This is the bone inside a robot's fingertip. Sizes are from the joint's pivot, with z towards the tip and y towards the back of the finger.
- Pivot pin of 2.97 mm, in a fork with a gap of 8.4 mm.
- A steel link, 2 mm thick, curls the tip through a 2.015 mm dowel at y -3.6, z 2.7. The tip turns by 101°.
- A silicone cover goes over the part from the tip's end and has to stay on without glue. Outside it is 12.4 mm wide and ends at z 42.5. Its pad bulges forward to y -11 near z 37.
- The very end should feel soft.
- Worst load: 78 N backwards at z 27.5, when the link pulls with 760 N.
- Yearly need: 400.

At the joint the core is a lug 8.2 mm wide with chamfered edges, so it enters the fork easily. A 2.5 mm slot lets the link in and leaves two cheeks of 2.85 mm. The dowel presses on them with 760 / (2 × 2.85 × 2) = 67 MPa, which 7075 bears easily.

Above z 6.4 the core narrows to a tang of 6 mm, which leaves about 3 mm of silicone on either side. The tang leans forward behind the pad, so a press on the pad meets metal through the rubber. It stops at z 38.8, and the last 3.7 mm stay soft.

A round notch in the tang's front, at z 18, takes a bead inside the cover, so the cover snaps on. The outline is made of arcs and straight lines, milled from the side.

CAD program (FreeCAD, mm):

```python
"""Tip core."""

import math
import FreeCAD as App
import Part
from FreeCAD import Vector

X = Vector(1, 0, 0)
LEAD_IN = 0.3  # on bores, seats and the lugs that enter forks
CURL = (-3.6, 2.7)
LUG_W = 8.2
EYE_R = 2.1
PIVOT_D = 3
PIN_SEAT = 2
TANG_W = 6
COVER_Z = 6.4
CORE_BACK = 2.8
TANG_Y, TANG_R, TANG_SHORT = -6.9, 1.3, 3.7  # the tang ends under the pad, so far short of the tip
BASE_W = 14


def belt(circles, x):
    """The outline drawn anticlockwise round circles (y, z, radius); a negative radius is a hollow."""
    normals, bends, edges = [], [], []
    for a, b in zip(circles, circles[1:] + circles[:1]):
        dy, dz = b[0] - a[0], b[1] - a[1]
        normals.append(math.atan2(dz, dy) - math.acos((a[2] - b[2]) / math.hypot(dy, dz)))
    for k, (y, z, r) in enumerate(circles):
        sense = math.copysign(1, r)
        start = normals[k - 1]
        sweep = sense * ((sense * (normals[k] - start)) % math.tau)
        angles = [start + sweep * t for t in (0, 0.5, 1)]
        bends.append([Vector(x, y + r * math.cos(t), z + r * math.sin(t)) for t in angles])
    for bend, following in zip(bends, bends[1:] + bends[:1]):
        edges.append(Part.Arc(*bend).toShape())
        edges.append(Part.LineSegment(bend[2], following[0]).toShape())
    return Part.Face(Part.Wire(edges))


def block(x0, x1, y0, y1, z0, z1):
    return Part.makeBox(x1 - x0, y1 - y0, z1 - z0, Vector(x0, y0, z0))


def cross_hole(d, at, width):
    """Through along x, with both mouths chamfered."""
    tools = [Part.makeCylinder(d / 2, 2 * BASE_W, Vector(-BASE_W, *at), X)]
    for side in (-1, 1):
        tools.append(Part.makeCone(d / 2 + LEAD_IN, d / 2, LEAD_IN, Vector(side * width / 2, *at), X * -side))
    return tools


def lug(outline):
    """What enters a fork, with a lead-in round both of its sides."""
    body = outline.extrude(X * LUG_W)
    rims = [e for e in body.Edges if abs(abs(e.CenterOfMass.x) - LUG_W / 2) < 1e-4]
    return body.makeChamfer(LEAD_IN, rims)


def core_outline(length):
    """The tang follows the tip's bend and backs its pad. The cover's bead snaps into the notch in the tang's front."""
    bend, end = 23, (TANG_Y, length - TANG_SHORT - TANG_R, TANG_R)
    return belt([
        (-0.6, -0.6, CORE_BACK + 0.6),
        (CORE_BACK - 2, 12, 2),
        (-10.4, bend, 10),
        end,
        (-10.7, bend + 2, -6),
        (-4.45, 20.2, 0.5),
        (-6.6, 18, -2.2),
        (-4.5, 15.8, 0.5),
        (*CURL, EYE_R),
    ], -LUG_W / 2)


length = 42.5

core = lug(core_outline(length))
for x0, x1 in ((-5, -TANG_W / 2), (TANG_W / 2, 5)):
    core = core.cut(block(x0, x1, -9, 9, COVER_Z, length))

# slot with a round top, open at the bottom
core = core.cut(block(-1.25, 1.25, -10, 10, -9, 6.6 - 1.25).fuse(
    Part.makeCylinder(1.25, 20, Vector(0, -10, 6.6 - 1.25), Vector(0, 1, 0))))

for tool in cross_hole(PIVOT_D, (0, 0), LUG_W) + cross_hole(PIN_SEAT, CURL, LUG_W):
    core = core.cut(tool)

result = core.removeSplitter()
Part.show(result)
```
